In a servo's greased gearbox this wheel takes 0.73 N·m at the peak from an 8-tooth hardened pinion (module 0.4, 20°, shift +0.5) at 9 mm centres, and is to turn 4.6 times slower. It is fixed on the end of a bronze pinion, whose ten teeth are turned down there to 6.06 mm across over 2.5 mm of length. Taking the upper face of the output wheel beneath as zero, the bronze pinion ends at 2.95 mm and the cover's ribs begin at 3.5 mm; the output shaft, 6.5 mm across, passes 11 mm from the wheel's axis. The yearly need is 100,000.

The centres and the ratio give 37 teeth with a shift of −0.5, 15.2 mm across the tips. That clears the output shaft by 0.17 mm.

Height is the scarce thing. A 2.5 mm face leaves 0.45 mm above the output wheel and 0.55 mm under the ribs. On that face the teeth carry 0.73 N·m / 7.4 mm = 99 N, which I estimate at 420 MPa in the roots. Brass would yield, so the wheel is turned and hobbed from tempered 42CrMo4 bar.

The bore is 6.00 mm, 0.06 mm under the pinion's end, for a press fit that needs no key. Its edges are chamfered to start the press. A dish 10.5 mm across and 0.3 mm deep is turned in one face, which leaves a 2.2 mm web for the press.

The tips are taken down by 0.04 mm on the diameter, to stay clear of the small pinion's root fillets.

CAD program (CadQuery, mm):

```python
"""Third wheel, from its lower face, which lies 0.45 mm above the output wheel. The dish is in the upper face, toward the cover."""

from math import acos, cos, pi, radians, sin, tan
import cadquery as cq


class Gear:
    def __init__(self, module, teeth, shift, pressure_angle, backlash, topped):
        self.module = module
        self.teeth = teeth
        self.shift = shift
        self.pressure_angle = pressure_angle
        self.backlash = backlash
        self.topped = topped  # off the diameter, where the tips would be too pointed or meet the mate's root fillets

    @property
    def tip_d(self):
        return self.module * (self.teeth + 2 + 2 * self.shift) - self.topped

    @property
    def root_d(self):
        return self.module * (self.teeth - 2.5 + 2 * self.shift)


def involute(angle):
    return tan(angle) - angle


def mesh(module, pinion_teeth, wheel_teeth, shift, centres, backlash, pressure_angle=20, pinion_share=0, topped=0, wheel_topped=0):
    """The wheel takes the shift that suits the centres. pinion_share: how much of the backlash comes off the pinion."""
    alpha, teeth = radians(pressure_angle), pinion_teeth + wheel_teeth
    working = acos(module * teeth / 2 * cos(alpha) / centres)
    wheel_shift = round(teeth * (involute(working) - involute(alpha)) / (2 * tan(alpha)) - shift, 3)
    return (Gear(module, pinion_teeth, shift, pressure_angle, backlash * pinion_share, topped),
            Gear(module, wheel_teeth, wheel_shift, pressure_angle, backlash * (1 - pinion_share), wheel_topped))


CENTRES = 9
SLOW_BACKLASH = 0.05
THIRD_WHEEL = mesh(0.4, 8, 37, 0.5, CENTRES, SLOW_BACKLASH, topped=0.1, wheel_topped=0.04)[1]
BORE_EDGE = 0.15
THIRD_FACE, THIRD_BORE, DISH_D, DISH_DEPTH = 2.5, 6, 10.5, 0.3


def toothed(gear):
    """A spur gear's involute outline, with a tooth on +x. The flanks run straight from the root to the base circle."""
    alpha = radians(gear.pressure_angle)
    pitch_r, root_r, tip_r = gear.module * gear.teeth / 2, gear.root_d / 2, gear.tip_d / 2
    base_r = pitch_r * cos(alpha)
    thickness = gear.module * (pi / 2 + 2 * gear.shift * tan(alpha)) - gear.backlash
    half_tooth = lambda r: thickness / (2 * pitch_r) + involute(alpha) - involute(acos(min(base_r / r, 1)))
    polar = lambda r, angle: (r * cos(angle), r * sin(angle))
    step, half_foot = 2 * pi / gear.teeth, half_tooth(base_r)
    radii = [base_r + (tip_r - base_r) * share for share in (0, 0.15, 0.4, 0.7, 1)]

    outline = cq.Workplane("XY").moveTo(*polar(root_r, -half_foot))
    for tooth in (n * step for n in range(gear.teeth)):
        rising, falling = ([polar(r, tooth + side * half_tooth(r)) for r in radii] for side in (-1, 1))
        outline = (
            outline.lineTo(*rising[0])
            .spline(rising[1:], includeCurrent=True)
            .threePointArc(polar(tip_r, tooth), falling[-1])
            .spline(falling[-2::-1], includeCurrent=True)
            .lineTo(*polar(root_r, tooth + half_foot))
            .threePointArc(polar(root_r, tooth + step / 2), polar(root_r, tooth + step - half_foot))
        )
    return outline.close()


def turned(points):
    """A turned piece, from the (diameter, z) corners of half its section."""
    return cq.Workplane("XZ").polyline([(d / 2, z) for d, z in points]).close().revolve(360, (0, 0), (0, 1))


def chamfered_bore(d, start, end, edge=BORE_EDGE):
    return turned([(0, start), (d + 2 * edge, start), (d, start + edge), (d, end - edge), (d + 2 * edge, end), (0, end)])


def make_third_wheel():
    dish = cq.Workplane("XY", origin=(0, 0, THIRD_FACE)).circle(DISH_D / 2).extrude(-DISH_DEPTH)
    return (
        toothed(THIRD_WHEEL)
        .extrude(THIRD_FACE)
        .cut(dish)
        .cut(chamfered_bore(THIRD_BORE, 0, THIRD_FACE - DISH_DEPTH))
    )


result = make_third_wheel()
```
